Please design the arm half of a gripper's quick changer; 1,200 a year, splashes. Datum: coupling face z = 0, z toward the arm, mm.

Above: ISO 9409-1-50-4-M6 flange, 63 across, at z 13.6, bolts at 45°, dowel at (0, −25). Below, the 71 mm tool half brings a 62 boss to z 5, screw heads to 8.4, a button 14 x 7.2 at −y, a 5 wide ramp to z 10 (above z 8.6 it sweeps y −16.5 to −8), and a hook 22 wide, y 17–28.5, 11 high. The hook swings 14° on a 4 x 36 rod along x at y 26.7, z 5.

You carry that rod; 4 x 8 pins at (±25, −12), tips z 3.3; a catch, M3 at (±8.5, −23), and contacts, M2 at (−18.5, ±8), both seated at z 8.6, the contacts' plug reaching z 11.8; and an M8 socket along +x, z 7.5, body 8, collar seat x 31, above a notch floored at z 1. Rod and catch each pull 560 N.

This half joins a standard flange to a hook, a catch and two connectors, so nearly every face is an interface. I take 7075 bar, turn the 71 mm outside and the flange recess, then mill the rest.

A cup 62.6 mm across and 8.6 mm deep swallows the tool's boss and leaves 5 mm under the bolt heads. The flange face is relieved by 0.2 mm except for a land round each bolt, so it bears close to the bolts.

The rod sits in a blind hole from +x. Its shorter end has 5.7 mm of hold: 280 N / (4 × 5.7) = 12 MPa. Behind it the coupling face slopes away at 14°, which lets the tool swing open.

Two ledges come down to z 5.3 and give the locating pins 6 mm of hold. A channel 9 mm wide takes the socket's lead and plug, with a branch for the ramp. The catch's threads run out through the flange face, where the arm covers them.

The model, in CadQuery:

```python
"""Arm changer."""

from math import acos, atan2, cos, degrees, radians, sin, sqrt, tan
import cadquery as cq

PITCH = {2: 0.4, 2.5: 0.45, 3: 0.5, 4: 0.7}
LEAD_IN = 0.3
DRILL_POINT = 140
PRESS = -0.02
UP = (0, 0, 1)
DOWN = (0, 0, -1)
LEFT = (-1, 0, 0)
SIDES = (1, -1)


def polar(radius, angle):
    return radius * cos(radians(angle)), radius * sin(radians(angle))


CHANGER_D, CHANGER_H, CHANGER_EDGE = 71, 16, 2
FLANGE_D, FLANGE_Z, BOLT_CIRCLE = 63, 13.6, 50  # ISO 9409-1-50-4-M6
RELIEF_H, RELIEF_LAND_R, RELIEF_R = 0.2, 7, 5.2  # the flange bears round its bolts only
CUP_D, CUP_H, CUP_LOW, CUP_END = 62.6, 8.6, 5.3, 23.3
CUP_R = 3.2
ROD_D = 4
ROD_Y = 26.7
ROD_Z = 5
HOOK_W = 22
HOOK_ROOT = 17
HOOK_END = 28.5
HOOK_PLAY = 0.3
HOOK_ROOM_H = 11.6
SWING, SWING_Y = 14, 25.5
LOCATOR_D = 4
LOCATOR_X = 25
LOCATOR_Y = -12
LOCATOR_BOSS_R = 3.8
NOTCH_Z = 1
SOCKET_Z, SOCKET_X, SOCKET_BOSS_X = 7.5, 31, 24.5  # M8 socket to IEC 61076-2-104
CHANNEL_W = 9
CHANNEL_Z = 12
CONTACT_X = -18.5
CONTACT_D = 11
CONTACT_EARS = 8
BUTTON_W = 14
BUTTON_H = 7.2
BUTTON_END = -40
CATCH_POST = -25.5
CATCH_FOOT_Y = -23
CATCH_SCREW_X = 8.5
LATCH_PLATE_FRONT = -18.7
ARM_BOLTS = [(*polar(BOLT_CIRCLE / 2, 45 + 90 * k), CUP_H) for k in range(4)]
ARM_DOWEL = [(0, -BOLT_CIRCLE / 2, FLANGE_Z - RELIEF_H)]
ARM_CATCH = [(s * CATCH_SCREW_X, CATCH_FOOT_Y, CUP_H) for s in SIDES]
ARM_CONTACTS = [(CONTACT_X, s * CONTACT_EARS, CUP_H) for s in SIDES]
ARM_LOCATORS = [(s * LOCATOR_X, LOCATOR_Y, CUP_LOW) for s in SIDES]
ARM_ROD = [(26, ROD_Y, ROD_Z)]
ARM_SOCKET_WELL = [(CHANGER_D / 2, 0, SOCKET_Z)]
ARM_SOCKET = [(SOCKET_X, 0, SOCKET_Z)]


def drill(part, at, d, depth, into, lead_in=0, pointed=False):
    """Cuts like holes into the part, from each point in the direction into."""
    r = d / 2
    way = cq.Vector(*into)
    for point in at:
        start = cq.Vector(*point)
        part = part.cut(cq.Solid.makeCylinder(r, depth, start, way))
        if lead_in:
            mouth = r + lead_in
            part = part.cut(cq.Solid.makeCone(mouth, r / 2, mouth - r / 2, start, way))
        if pointed:
            part = part.cut(cq.Solid.makeCone(r, 0, r / tan(radians(DRILL_POINT / 2)), start + way * depth, way))
    return part


def span(x0, x1, y0, y1, z0, z1, radius=0):
    """A block between two x, two y and two z, with its upright edges rounded."""
    block = cq.Workplane("XY", origin=((x0 + x1) / 2, (y0 + y1) / 2, z0)).rect(x1 - x0, y1 - y0).extrude(z1 - z0)
    return block.edges("|Z").fillet(radius) if radius else block


def band(width, y0, y1, z0, z1, radius=0):
    return span(-width / 2, width / 2, y0, y1, z0, z1, radius)


def blend(centre, radius, start, end):
    """The middle of the short arc from start to end."""
    return centre + ((start - centre) + (end - centre)).normalized() * radius


def flared(wall, x, y, r, radius):
    """Seven points, anticlockwise, for the three arcs of a boss that flares into a round wall."""
    boss = cq.Vector(x, y)
    reach, d = wall - radius, boss.Length
    angle = degrees(atan2(y, x))
    turn = degrees(acos((reach**2 + d**2 - (r + radius) ** 2) / (2 * reach * d)))

    def foot(a):
        centre = cq.Vector(*polar(reach, a))
        on_wall = cq.Vector(*polar(wall, a))
        on_boss = boss + (centre - boss).normalized() * r
        return [on_wall, blend(centre, radius, on_wall, on_boss), on_boss]

    return [*foot(angle - turn), boss - boss.normalized() * r, *reversed(foot(angle + turn))]


ARM_PROFILE = [(0, 0), (CHANGER_D / 2 - LEAD_IN, 0), (CHANGER_D / 2, LEAD_IN), (CHANGER_D / 2, CHANGER_H - CHANGER_EDGE), (CHANGER_D / 2 - CHANGER_EDGE, CHANGER_H),
               (FLANGE_D / 2 + 0.5, CHANGER_H), (FLANGE_D / 2, CHANGER_H - 0.5), (FLANGE_D / 2, FLANGE_Z), (0, FLANGE_Z)]

changer = cq.Workplane("XZ").polyline(ARM_PROFILE).close().revolve(360, (0, 0, 0), (0, 1, 0))

relief_wall = FLANGE_D / 2 - 0.2
lands = [flared(relief_wall, x, y, RELIEF_LAND_R, RELIEF_R) for x, y, _ in ARM_BOLTS]
relief = cq.Workplane("XY", origin=(0, 0, FLANGE_Z - RELIEF_H)).moveTo(lands[0][0].x, lands[0][0].y)
for k, land in enumerate(lands):
    relief = (
        relief.threePointArc(land[1], land[2])
        .threePointArc(land[3], land[4])
        .threePointArc(land[5], land[6])
        .threePointArc(polar(relief_wall, 90 * (k + 1)), lands[(k + 1) % 4][0])
    )
changer = changer.cut(relief.close().extrude(RELIEF_H))

cup = (
    cq.Sketch()
    .circle(CUP_D / 2)
    .push([(0, (CUP_END + CHANGER_D) / 2)])
    .rect(CHANGER_D, CHANGER_D - CUP_END, mode="s")
    .reset()
    .push([((SOCKET_BOSS_X + CHANGER_D) / 2, 0)])
    .rect(CHANGER_D - SOCKET_BOSS_X, 12, mode="s")
    .reset()
    .vertices(">Y or >X")
    .fillet(CUP_R)
)
changer = changer.cut(cq.Workplane("XY").placeSketch(cup).extrude(CUP_H))

# Two ledges carry the locating pins
right, left = [flared(CUP_D / 2, x, y, LOCATOR_BOSS_R, CUP_R) for x, y, _ in ARM_LOCATORS]
boss = cq.Vector(LOCATOR_X, LOCATOR_Y)
corner_x = SOCKET_BOSS_X - CUP_R
corner = cq.Vector(corner_x, LOCATOR_Y + sqrt((LOCATOR_BOSS_R + CUP_R) ** 2 - (LOCATOR_X - corner_x) ** 2))
corner_start = boss + (corner - boss).normalized() * LOCATOR_BOSS_R
corner_end = cq.Vector(SOCKET_BOSS_X, corner.y)
ledges = (
    cq.Workplane("XY", origin=(0, 0, CUP_LOW))
    .circle(CUP_D / 2 + 1)
    .moveTo(CUP_D / 2, 0)
    .threePointArc((0, CUP_D / 2), left[0])
    .threePointArc(left[1], left[2])
    .threePointArc(left[3], left[4])
    .threePointArc(left[5], left[6])
    .threePointArc((0, -CUP_D / 2), right[0])
    .threePointArc(right[1], right[2])
    .threePointArc(right[3], corner_start)
    .threePointArc(blend(corner, CUP_R, corner_start, corner_end), corner_end)
    .lineTo(SOCKET_BOSS_X, 0)
    .close()
    .extrude(CUP_H - CUP_LOW)
)
changer = changer.union(ledges)
changer = changer.cut(band(HOOK_W + 2 * HOOK_PLAY, HOOK_ROOT - 6, HOOK_END + 2.5, 0, HOOK_ROOM_H, 3.2))

# A channel for the socket's back, its lead and its plug, with a branch for the latch's ramp
channel = span(CONTACT_X - CONTACT_D / 2, SOCKET_BOSS_X, -CHANNEL_W / 2, CHANNEL_W / 2, CUP_H, CHANNEL_Z, 1.6)
channel = channel.union(band(CHANNEL_W, LATCH_PLATE_FRONT, 0, CUP_H, CHANNEL_Z, 3.2))
changer = changer.cut(channel)

notch = cq.Workplane("XY").circle(CUP_D / 2).extrude(NOTCH_Z + 0.5).intersect(band(CHANGER_D, -12, 12, 0, NOTCH_Z + 0.5))
changer = changer.cut(notch)
changer = changer.cut(band(BUTTON_W + 0.6, BUTTON_END, CATCH_POST, 0, BUTTON_H + 0.3))

# The slope behind the rod lets the tool half swing open
slope = (
    cq.Workplane("YZ")
    .polyline([(SWING_Y, 0), (SWING_Y + 12, 0), (SWING_Y + 12, 12 * tan(radians(SWING)))])
    .close()
    .extrude(CHANGER_D / 2, both=True)
)
changer = changer.cut(slope)

changer = drill(changer, ARM_BOLTS, 6.3, FLANGE_Z - CUP_H, UP)
changer = drill(changer, ARM_DOWEL, 6, 4 - RELIEF_H, DOWN, LEAD_IN)
changer = drill(changer, ARM_CATCH, 3, FLANGE_Z - CUP_H, UP)
changer = drill(changer, ARM_CONTACTS, 2, 3.2, UP)
changer = drill(changer, ARM_CONTACTS, 2 - PITCH[2], 3.2 + 2 * PITCH[2], UP, pointed=True)
changer = drill(changer, ARM_LOCATORS, LOCATOR_D + PRESS, 6, UP, LEAD_IN)
changer = drill(changer, ARM_ROD, ROD_D + PRESS, 43, LEFT, LEAD_IN)
changer = drill(changer, ARM_SOCKET_WELL, 10, CHANGER_D / 2 - SOCKET_X, LEFT)
changer = drill(changer, ARM_SOCKET, 8, SOCKET_X - SOCKET_BOSS_X + 1, LEFT, LEAD_IN)

result = changer
```
